Side cover for the power unit of a driverless truck; people walk beside it. Millimetres out from the centre line, ahead of the fork heel, up from the floor.
- Contents reach 365 out, 380 ahead and 580 up; below 112 up, a caster wheel swings to 394 ahead. The pump motor needs air.
- Stay within 420 out and 25 off the floor. The fork carriage moves up and down 10 ahead of the heel, and swings 9 back at mid-lift. At the height of this cover's roof it reaches 100 ahead within 220 out.
- Fixings: M5 threads 301 and 48 ahead, 59 up, on faces 373 out; an M6 thread 131 ahead, 625 up, on a wall 195 out.
- A base plate's edge, 373 out, lies 27 to 42 up. It turns a corner of 20 radius 398 ahead; within 352 out, the plate runs on ahead of this cover.
- The nose cover meets this one 400 ahead and 608 up; above that its side stands 260 out.
- Fits a 22 mm stop button on top (326 out, 325 ahead) and a 22 mm lock in front (313 out, 230 up), with two M4 screws 29 inward of the lock, 17 above and below it.
- 300 a year.

People brush past this cover, so its long edges are rolled to a 22 mm radius. Side, front and roof come from one laser-cut blank of 2 mm DC01. Where the three rolled edges meet, sheet can't be folded, so the corner stays open for a weld-in ball corner.

The side stands 375 mm out, just outside its fixing faces, and reaches from 30 to 607 mm up, over the base plate's edge. The front starts at 43 mm, above that plate. A 20 mm lip folds down from the roof to meet the front panel.

The roof runs in to 250 mm, under the nose cover's side. From there a 38 mm tongue goes on to the frame wall and turns up to the M6 thread. With the two M5 screws below, three screws hold the pod. Their holes are 1.5 mm oversize for weld and bend scatter.

Twenty slots of 28 × 5 mm in the front let air in. The stop button and the lock get 22.3 mm holes. The whole rear edge of side and roof stands 35 mm ahead of the heel. The fork carriage closes the gap behind it from 34 to 25 mm at each end of the lift, which leaves the 25 mm that fingers need; an edge 20 mm ahead would leave only 10 mm, which can crush a finger.

The frame behind it must be cut back to 35 mm too, which is asked of the frame's designer: the base plate's edge runs to 25 mm ahead of the heel and must lose 10 mm, and the tab with the rear M5 thread runs to 33 and must lose 2. Until then they stand out past the cover and leave only 15 and 23 mm. The nose cover's designer is asked to cut its rear edge back by 5 mm: it stands 30 mm ahead of the heel and leaves only 20. The model below doesn't include the frame or the nose cover.

The model, in FreeCAD:

```python
"""Right pod. It lies on its side face: x is ahead of the fork heel, y up from the floor, z inward from 375 out."""

import math
import FreeCAD as App
import Part
from FreeCAD import Vector

X, Y, Z = Vector(1, 0, 0), Vector(0, 1, 0), Vector(0, 0, 1)
SIDES = (-1, 1)  # left, right
EDGE_BREAK, SHORT_EDGE, SMALL_HOLE = 0.3, 10, 60  # brushed onto the blanks that a hand meets and the tumbler can't take; it isn't drawn on short edges and small holes
CLEAR = {3: 3.4, 4: 4.5, 5: 5.5, 6: 6.6, 8: 9, 10: 11, 12: 13.5}
WIDE = {5: 6.5, 6: 7.5}  # cover holes, which take up the scatter of bending and welding
SKIN = 2
POD_X, POD_IN, POD_FRONT, POD_REAR, POD_LOW, POD_TOP, POD_R, POD_LIP = 375, 250, -400, -35, 30, 607, 22, 20  # the rear edge leaves fingers 25 to the fork carriage
POD_SCREWS, POD_SCREW_Z = (-301, -48), 59
TONGUE_Y, TONGUE_W, TONGUE_Z = -131, 38, 625
VENT_X, VENT_Z, VENT_PITCH, VENT_ROWS, VENT = (292, 332), 389, 12, 10, (28, 5)
STOP_AT = (326, -325)
PANEL_HOLE = 22.3
ISOLATOR_AT = (313, 230)
ISOLATOR_SCREWS = [(-29, k * 17) for k in SIDES]
BASE_TOP = 42
CHEEK_IN = 175
CHEEK_T = 20
CHEEK_OUT = CHEEK_IN + CHEEK_T


def drill(shape, d, points, depth, way=-Z):
    """Cuts round holes that start at the points."""
    return shape.cut([Part.makeCylinder(d / 2, depth, Vector(*p), way) for p in points])


def slot(x, y, length, width, depth):
    """An upright slot cutter, centred on x, y."""
    r, h = width / 2, (length - width) / 2
    a, b = Vector(x + r, y - h, 0), Vector(x + r, y + h, 0)
    c, d = Vector(x - r, y + h, 0), Vector(x - r, y - h, 0)
    wire = Part.Wire([
        Part.LineSegment(a, b).toShape(),
        Part.Arc(b, Vector(x, y + h + r, 0), c).toShape(),
        Part.LineSegment(c, d).toShape(),
        Part.Arc(d, Vector(x, y - h - r, 0), a).toShape(),
    ])
    return Part.Face(wire).extrude(Vector(0, 0, depth))


def shifted(spots, by):
    return [(x + by[0], y + by[1]) for x, y in spots]


def bend(plane, a, b, angle, t, r):
    """Bends the sheet that lies on plane along its edge a to b, toward the left of that edge and up. Gives the bend and the flange's plane: x along the edge, y outward."""
    a, b, up = plane.multVec(Vector(*a, 0)), plane.multVec(Vector(*b, 0)), plane.Rotation.multVec(Z)
    along = (b - a).normalize()
    centre, spin = a + up * (t + r if angle > 0 else -r), along * math.copysign(1, angle)
    section = Part.Face(Part.makePolygon([a, a + up * t, b + up * t, b, a]))
    turn = App.Rotation(spin, abs(angle))
    leg = App.Placement(centre + turn.multVec(a - centre), turn * App.Rotation(along, up.cross(along), up, "XZY"))
    return section.revolve(centre, spin, abs(angle)), leg


def flange(plane, a, b, angle, t, r, length):
    """A bend with a plain flange of that flat length."""
    roll, leg = bend(plane, a, b, angle, t, r)
    sheet = Part.makeBox(math.dist(a, b), length, t).transformed(leg.toMatrix())
    return roll.fuse(sheet), leg


def break_edges(sheet, t=SKIN, but_at=None):
    """Breaks the cut edges of the open sheet piece on both faces: the straight ones with the curves that run on from them, and round openings. Those at the height but_at stay square."""
    rims = [face for face in sheet.Faces if 2 * face.Area < t * sum(edge.Length for edge in face.Edges)]
    edges = [edge for rim in rims for edge in rim.Edges if edge.Length > (t + SHORT_EDGE if isinstance(edge.Curve, Part.Line) else math.pi * SMALL_HOLE)]
    return sheet.makeChamfer(EDGE_BREAK, [edge for edge in edges if but_at is None or abs(edge.CenterOfMass.z - but_at) > 1])


def pod_shell():
    """The left pod on its side face: x runs back from the fork heel, so places ahead of it are negative; y is up, z into the truck."""
    front, top, r, reach = POD_FRONT + POD_R, POD_TOP - POD_R, POD_R - SKIN, POD_X - POD_R - POD_IN
    seam = top - POD_LIP - 0.5
    floor = App.Placement()

    side = Part.makeBox(POD_REAR - front, top - POD_LOW, SKIN, Vector(front, POD_LOW, 0))
    corner = Vector(POD_REAR, POD_LOW, SKIN / 2)
    side = side.makeFillet(3, [e for e in side.Edges if e.CenterOfMass.distanceToPoint(corner) < 0.01])
    side = drill(side, WIDE[5], [(y, POD_SCREW_Z, SKIN) for y in POD_SCREWS], SKIN)

    front_bend, leg = bend(floor, (front, POD_LOW), (front, top), 90, SKIN, r)
    face = Part.makeBox(seam - BASE_TOP - 1, reach, SKIN, Vector(BASE_TOP + 1 - POD_LOW, 0, 0))
    face = face.cut([slot(VENT_Z + k * VENT_PITCH - POD_LOW, POD_X - POD_R - x, *VENT, SKIN) for x in VENT_X for k in range(VENT_ROWS)])
    face = face.transformed(leg.toMatrix())

    roof_sheet, roof = flange(floor, (front, top), (POD_REAR, top), 90, SKIN, r, reach)
    lip, _ = flange(roof, (0, 0.5), (0, reach), 90, SKIN, r, POD_LIP)

    start, end, tip = TONGUE_Y - TONGUE_W / 2 - front, TONGUE_Y + TONGUE_W / 2 - front, POD_X - POD_R - CHEEK_OUT - 2 * SKIN
    tongue = Part.makeBox(end - start, tip - reach, SKIN, Vector(start, reach, 0)).transformed(roof.toMatrix())
    tab, _ = flange(roof, (start, tip), (end, tip), -90, SKIN, SKIN, TONGUE_Z + 10 - POD_TOP - SKIN)
    tab = drill(tab, WIDE[6], [(TONGUE_Y, TONGUE_Z, POD_X - CHEEK_OUT)], SKIN)

    return side.multiFuse([front_bend, face, roof_sheet, lip, tongue, tab]).removeSplitter()


brushed = True

pod = pod_shell().mirror(Vector(0, 0, 0), X)
pod = drill(pod, PANEL_HOLE, [(-STOP_AT[1], POD_TOP, POD_X - STOP_AT[0])], SKIN, -Y)
pod = drill(pod, PANEL_HOLE, [(-POD_FRONT, ISOLATOR_AT[1], POD_X - ISOLATOR_AT[0])], SKIN, -X)
pod = drill(pod, CLEAR[4], [(-POD_FRONT, z, POD_X - x) for x, z in shifted(ISOLATOR_SCREWS, ISOLATOR_AT)], SKIN, -X)
if brushed:
    pod = break_edges(pod, but_at=POD_R)  # where the rolled edges end, at the ball corner and the base plate

result = pod
Part.show(result)
```
